Between a drive's earthed metal heat sink and a power board 8 mm above it, at 311 V, this part keeps live leads and loose scraps from reaching the metal; places are y/z in mm from the drive's front lower corner, and the flat face spans 1.9 to 173 by 1 to 178, with a 2 mm fillet behind it up to the rear wall. Brass standoffs, 5.5 hexagon, stand on the metal at 25.3/11, 25.3/59.5, 25.3/126, 51.1/32, 76.9/102, 94.1/159, 128.5/88, 166/11 and 166/169, and grommets 6.7 across at 94.1/104 and 163/37. Three devices must also touch the metal, 44.4 x 22 at 89.8/42.6, 35 x 25 at 59.7/153 and 15.5 x 26.5 at 145.5/28.25, with leads turning up 2.5 mm above it just outside their bodies, and so must a sensor lug 6 wide from z 58 to 75 at y 85.5; the metal may reach 85 °C.

The dangerous places are beside the power devices, where live leads pass only 2.5 mm above earthed metal. The film must therefore come close to each body and lie flat under the leads.

Polycarbonate film of a flame-retardant grade stands 85 °C and cuts cleanly on a steel-rule die, with outline, holes and windows in one stroke. At 0.5 mm it is stiff enough to place by hand. Adhesive holds it to the metal.

- The sheet is 170 x 175 mm and stays just inside the flat face's edges.
- Each window is 0.5 mm larger a side than its device or lug. These lie on bare metal, and the film still begins before the leads turn up.
- All eleven round holes are 7 mm. That clears both the standoffs and the 6.7 mm grommets, so one punch size serves.

The model, in CadQuery:

```python
"""Insulating sheet, lying on the metal at z = 0; x and y here are the brief's y and z."""

import cadquery as cq

CASE_H = 179
FIN_Y = 21
FIN_PITCH = 8.6


def channel(k):
    """The middle of the k-th channel between the heat sink's fins."""
    return FIN_Y + (k + 0.5) * FIN_PITCH


STACK_POSTS = [(channel(0), 11), (channel(0), 59.5), (channel(0), 126), (channel(3), 32), (channel(6), 102)]
LONE_POSTS = [(channel(8), 159), (166, 169), (166, 11), (channel(12), 88)]
INVERTER, INVERTER_AT = (44.4, 22), (89.8, 42.6)  # SDIP-25L
RECTIFIER, RECTIFIER_AT = (35, 25), (channel(4), 153)
CHOPPER, CHOPPER_AT = (15.5, 26.5), (145.5, 28.25)  # TO-3PF
DEVICES = [(INVERTER, INVERTER_AT), (RECTIFIER, RECTIFIER_AT), (CHOPPER, CHOPPER_AT)]
BRAKE_WAY = (163, 37)
FAN_WAY = (channel(8), 104)
SINK_SENSOR_AT, SINK_LUG, SINK_BARREL = (channel(7), 61), (6, 0.6), (4, 6, 14)  # beside the inverter: lug's width and thickness, barrel's diameter and ends

INSULATION_T, INSULATION_HOLE = 0.5, 7


def oblong(w, h, r, at):
    """A plate of the sheet's thickness with rounded corners, centred at a point."""
    return (
        cq.Workplane("XY")
        .center(*at)
        .rect(w, h)
        .extrude(INSULATION_T)
        .edges("|Z")
        .fillet(r)
    )


INSULATION_HOLES = STACK_POSTS + LONE_POSTS + [FAN_WAY, BRAKE_WAY]
INSULATION_WINDOWS = [oblong(size[0] + 1, size[1] + 1, 0.5, at) for size, at in DEVICES]
INSULATION_WINDOWS.append(
    oblong(
        SINK_LUG[0] + 1,
        SINK_BARREL[2] + SINK_LUG[0] / 2 + 1,
        0.5,
        (SINK_SENSOR_AT[0], SINK_SENSOR_AT[1] + SINK_BARREL[2] / 2 - SINK_LUG[0] / 4),
    )
)

sheet = oblong(170, 175, 2, (87.8, CASE_H / 2 + 0.5))
for window in INSULATION_WINDOWS:
    sheet = sheet.cut(window)

result = (
    sheet.faces(">Z")
    .workplane(origin=(0, 0, 0))
    .pushPoints(INSULATION_HOLES)
    .hole(INSULATION_HOLE)
)
```
